Forty of these a year join the ends of a robot's upper-arm tubes to cast joint housings. The tube is aluminium, 86 mm outside with a 3 mm wall, and its end must lie level with the face of the housing. That face, the datum, is 115 mm across, with a socket bored to 105 mm and 10.5 mm deep. Ten countersunk M4 screws, 12 mm long, come in radially through the socket's 5 mm wall, 5.3 mm behind the face; they are 36° apart, except one that stands 6° out of step. The joint sees up to 150 N m in bending or twist, and wires with their plugs pass through the middle. A rubber band over the screws reaches 1.2 mm past the face and needs a 115 mm rim to lie on.

The collar is a ring with two seats that must run true, so it is turned from 6061-T6, spigot first, and drilled in a jig.

On the housing's side, a spigot of 104.9 mm enters the socket by 10 mm, so the collar seats on the face and not on the socket's floor. Its wall of 7.45 mm gives the M4 screws about 7 mm of thread.

On the other side the tube is bonded into a seat 16 mm deep, and stands on a 2 mm lip level with the face. A twist of 150 N m loads the glue with 150,000 / 43 / 4,320 mm² = 0.8 MPa. Three 3 mm pins back it up; alone they would carry 1.2 kN each. They are unevenly spaced, at 0°, 110° and 250°, which also sets the collar's angle on the tube.

The rim keeps its full 115 mm for 6 mm, room for band and pins, and then tapers to the tube. The lip's 80 mm bore matches the tube's.

The part in build123d (millimetres):

```python
"""Large collar."""

import math
from collections import namedtuple
from functools import cache
from types import SimpleNamespace
from build123d import *

PITCH = {2: 0.4, 3: 0.5, 4: 0.7, 5: 0.8, 6: 1.0, 8: 1.25, 12: 1.75, 16: 1.5, 20: 1.5}
TAP_DRILL = {2: 1.6, 3: 2.5, 4: 3.3, 5: 4.2, 6: 5.0, 8: 6.8, 12: 10.2, 16: 14.5}
LEAD_IN = 0.4  # chamfer on spigots, seats and bores
SEAM_SLIP = 0.05
BOND = 0.03  # bond line of a glued seat
LARGE = SimpleNamespace(
    name="Large", r=59, wall=4, branch_z=61.3, branch_x=74.5, collar=57.5, waist=51, blend=3.5,
    rim=108, crown=122, lid_edge=7, lid_wall=2.5, lug_circle=51, lug=5, lug_angles=(40, 140, 220, 320),
    ring=10.5, ring_wall=2, spigot=52.5, spigot_length=10, spigot_bore=45, screw=4, seam_screws=10, seam_screw=12, setback=5.3,
    web=(-2, 4), gear=55, gear_circle=51, gear_screws=8, gear_screw=35, spline=(32, 42.5), spline_top=15,
    output_circle=38.5, output_screws=8, output_screw=12, race=44, race_z=(16, 33), hat=37, adapter=41, shoulder=44, ledge=9,
    bearing="6805", seat=(12.5, 18.5, 7), front_z=32, rear_z=69, hub=24, boss=21.5,
    stator=(31.5, 42.5), stack=(48.5, 61.5), coil=5.5, coil_rim=2.2, magnet=25.5, cup=45.5, back=(68.5, 73),
    shaft_bore=10, shaft_end=11.5, press=0.02, tube=(8, 9), star=35, post_circle=40, board=44, disc=20, wire=2.5,
    seal=(11, 14, 4), pilot=(9, 12, 4), lead=(33.5, 14), collar_pin=18,
    clutch=(14, 19), clutch_force=250, circlip=SimpleNamespace(groove=26.6, t=1.5, lug=4.7, back=3.2, gap=4.2, grams=2.7),
    plugs={"feed": (26, 20), "feed bus": (33, -6), "onward": (-22, 24), "onward bus": (-22, -8), "wrists": (-36, 8), "motor": (0, -32.5), "brake": (-35, -9)},
    size=25, motor="85 x 13, 1.4 N m at 11 A, 4.2 peak", rated=108, peak=150, grams=(170, 470, 610, 190, 164, 168, 120))
SEAM_KEY = 6  # one screw of each seam stands so many degrees out of step, so that the seam goes together one way only
UPPER_TUBE, FOREARM_TUBE = (86, 3), (68, 2)  # diameter, wall
COLLAR_LENGTH = {"Large": 16, "Small": 13}
COLLAR_WEB = {"Large": 0, "Small": 2}
COLLAR_LAND, COLLAR_PIN_D, COLLAR_PIN_Z, COLLAR_PINS = 6, 3, 3.5, (0, 110, 250)
TUBES = {"Large": UPPER_TUBE, "Small": FOREARM_TUBE}
Bore = namedtuple("Bore", "at along d depth tap thread sink ream", defaults=(0, 0, 0, 0))


def tapped(at, along, m, thread, through=False):
    """A tapped hole; a through thread is two pitches longer than the wall."""
    thread += 2 * PITCH[m] * through
    return Bore(tuple(at), tuple(along), TAP_DRILL[m], thread + 2 * PITCH[m], m, thread)


def reamed(at, along, d, depth):
    return Bore(tuple(at), tuple(along), d - 0.2, depth + 1, ream=d, thread=depth)


def polar(r, angle, z=0.0):
    return (r * math.cos(math.radians(angle)), r * math.sin(math.radians(angle)), z)


def spaced(count, first=0.0):
    return [first + 360 * k / count for k in range(count)]


def facing(at, way):
    """The place at a point whose z axis looks that way."""
    return Plane(origin=tuple(at), z_dir=tuple(way)).location


def chamfered(corners):
    """The corners of an outline; one with a third number is chamfered by that much."""
    points = []
    for k, corner in enumerate(corners):
        here = Vector(corner[:2])
        sides = (corners[k - 1], corners[(k + 1) % len(corners)]) if len(corner) > 2 else ()
        points += [here + (Vector(side[:2]) - here).normalized() * corner[2] for side in sides] or [here]
    return [(p.X, p.Y) for p in points]


def outline(corners, plane=Plane.XZ, radius=0):
    with BuildSketch(plane) as sketch:
        Polygon(*chamfered(corners), align=None)
        if radius:
            fillet(sketch.vertices(), radius)
    return sketch.sketch


@cache
def cutter(d, depth, tap, thread, sink, ream):
    """What drill, tap, reamer and countersink take out, along +z from the face."""
    mouth = (tap or ream or d) / 2
    side = [(sink / 2 + 0.3, -0.3), (mouth, sink / 2 - mouth)] if sink else [(mouth, -0.3)]
    if tap or ream:
        side += [(mouth, thread), (d / 2, thread)]
    with BuildPart() as tool:
        revolve(outline([(0, -0.3), *side, (d / 2, depth), (0, depth + 0.3 * d)]), Axis.Z)
    return tool.part


def drill(holes):
    """Cuts the holes into the piece that is being built."""
    add([facing(h.at, h.along) * cutter(*h[2:]) for h in holes], mode=Mode.SUBTRACT)


def seam_angles(m):
    first, *others = spaced(m.seam_screws, 180 / m.seam_screws)
    return [first + SEAM_KEY, *others]


def spigot_holes(m):
    return [tapped(polar(m.spigot, a, -m.setback), polar(-1, a), m.screw, m.spigot - m.spigot_bore, through=True) for a in seam_angles(m)]


def spigot_side(m):
    """A spigot's section, from its bore round to the seam."""
    return [(m.spigot_bore, -m.spigot_length, LEAD_IN), (m.spigot - SEAM_SLIP, -m.spigot_length, LEAD_IN), (m.spigot - SEAM_SLIP, 0)]


def collar_profile(m):
    """The flared end of an arm tube."""
    (d, wall), length, web = TUBES[m.name], COLLAR_LENGTH[m.name], COLLAR_WEB[m.name]
    seat, neck, inner = d / 2 + BOND, d / 2 + 1.3, min(d / 2 - wall, m.spigot_bore - 1)
    return [(inner, -2), (m.spigot_bore, -2), *spigot_side(m), (m.collar, 0), (m.collar, COLLAR_LAND), ((m.collar + 2 * neck) / 3, (length + COLLAR_LAND) / 2), (neck, length), (seat, length, LEAD_IN), (seat, web), (inner, web)]


def collar_pin_z(m):
    return COLLAR_WEB[m.name] + COLLAR_PIN_Z


def collar_holes(m):
    d, _ = TUBES[m.name]
    return spigot_holes(m) + [reamed(polar(m.collar, a, collar_pin_z(m)), polar(-1, a), COLLAR_PIN_D, m.collar - d / 2 + 1) for a in COLLAR_PINS]


m = LARGE
profile = collar_profile(m)
holes = collar_holes(m)

with BuildPart() as piece:
    revolve(outline(profile), Axis.Z)
    if holes:
        drill(holes)

result = piece.part
```
